In a robot's wrist, a belt pulley outside one cheek must drive a mitre gear inside. Design the shaft between them. Datum: the point where the two gears' axes cross; distances run outward along the shaft.

- Mitre gear: 6 mm bore, from 7.5 mm to its back face at 19 mm, which sets the tooth contact; M3 set screw at 15 mm.
- Ball bearings 8 × 16 × 5 mm, at 20.5 and 49.5 mm.
- Lip seal for 8 mm, from 26.5 to 30.5 mm; grease on the gear's side.
- Pulley: 8 mm bore, from 54.5 to 72.5 mm; M3 set screw at 70 mm.
- The shaft comes in from the gear's side with the inner bearing on it, through the seal and then the outer bearing, both already fitted.
- Peak 0.7 N m, both directions, about 5,100 rpm.
- 300 a year.

Strength decides little here: 0.7 N m in the 6 mm end gives about 22 MPa at its flat. The bores set the diameters, and the order of assembly sets the fits.

A 10 mm collar from 19 to 20.5 mm sits between gear and inner bearing, so the gear's back face lands at its mounting distance without shims. The inner bearing's seat is 8.004 mm, a light press, and runs on under the seal. Beyond the seal the shaft drops to 7.98 mm, so it slips through the outer bearing, where retaining compound fixes it. A 20° cone on the leading end opens the seal's lip without cutting it. The pulley's flat behind it passes through the lip too, and with a square end at 64 mm it could cut it on a step 0.49 mm high. So the flat runs out there in a 20° ramp, 1.35 mm long toward the gear, and after grinding all its edges are rounded to 0.2 mm and polished.

Each set screw gets a flat 0.5 mm deep, so that it holds the torque and its burr can't jam the gear or pulley on the shaft. The part is 64 mm long, turned from C45 bar, with the flats milled, and blackened. Turning alone won't do from 20.5 to 30.5 mm: the bearing's k5 seat allows only 6 µm, and the seal's lip needs at least 45 HRC and no trace of the fine thread that a turning tool leaves, which would pump grease. So before blackening, that length is induction-hardened to at least 45 HRC, and both 8 mm diameters are ground between centres, by plunging under the seal.

CAD program (CadQuery, mm):

```python
"""Cross shaft."""

from math import radians, tan
import cadquery as cq

SLIP = 0.04
SHAFT_SLOPE = 20
BEARING_688 = (8, 16, 5)
SEAL_6 = (8, 14, 4)
BEVEL_BORE = 6
BEVEL_BACK = 19
AXLE_BEARINGS = (20.5, 49.5)


def flat_at(shaft):
    return shaft / 2 - 0.5


def flat(shaft, z0, z1):
    """What a set screw's flat takes from a shaft."""
    low = flat_at(shaft)
    return cq.Workplane("XY", origin=(low, 0, z0)).box(shaft - low, 2 * shaft, z1 - z0, centered=(False, True, False))


def ramped_flat(shaft, z0, z1):
    """The same with a ramp that runs out below z0, over which a seal's lip slides."""
    low = flat_at(shaft)
    ramp = (shaft - low) / tan(radians(SHAFT_SLOPE))
    return (
        cq.Workplane("XZ")
        .polyline([(low, z0), (shaft, z0 - ramp), (shaft, z1), (low, z1)])
        .close()
        .extrude(shaft, both=True)
    )


SEAL_6_Z = AXLE_BEARINGS[0] + BEARING_688[2] + 1 + SEAL_6[2]
CROSS_ENDS = (8, 72)
CROSS_FLATS = [(BEVEL_BORE, CROSS_ENDS[0], BEVEL_BACK - 1), (BEARING_688[0], CROSS_ENDS[1] - 8, CROSS_ENDS[1])]

lead = 0.3
deep = 0.7  # a long cone at the upper end, over which a seal's lip slides on
bevel_r = (BEVEL_BORE - SLIP / 2) / 2
collar_r = 10 / 2
seat_r = (BEARING_688[0] + 0.004) / 2  # k5, induction-hardened to at least 45 HRC; this row and the next are ground, here by plunging
slip_r = (BEARING_688[0] - SLIP / 2) / 2  # it slips through the outer bearing, and is set in it with retaining compound

CROSS_SHAFT = [
    (0, CROSS_ENDS[0]),
    (bevel_r - lead, CROSS_ENDS[0]),
    (bevel_r, CROSS_ENDS[0] + lead),
    (bevel_r, BEVEL_BACK),
    (collar_r - lead, BEVEL_BACK),
    (collar_r, BEVEL_BACK + lead),
    (collar_r, AXLE_BEARINGS[0] - lead),
    (collar_r - lead, AXLE_BEARINGS[0]),
    (seat_r, AXLE_BEARINGS[0]),
    (seat_r, SEAL_6_Z),
    (slip_r, SEAL_6_Z + 1),
    (slip_r, CROSS_ENDS[1] - round(deep / tan(radians(SHAFT_SLOPE)), 1)),
    (slip_r - deep, CROSS_ENDS[1]),
    (0, CROSS_ENDS[1]),
]

shaft = cq.Workplane("XZ").polyline(CROSS_SHAFT).close().revolve(360, (0, 0, 0), (0, 1, 0))
# The pulley's flat passes through the seal: after grinding, its edges are rounded to 0.2 and polished
shaft = shaft.cut(flat(*CROSS_FLATS[0])).cut(ramped_flat(*CROSS_FLATS[1]))

result = shaft
```
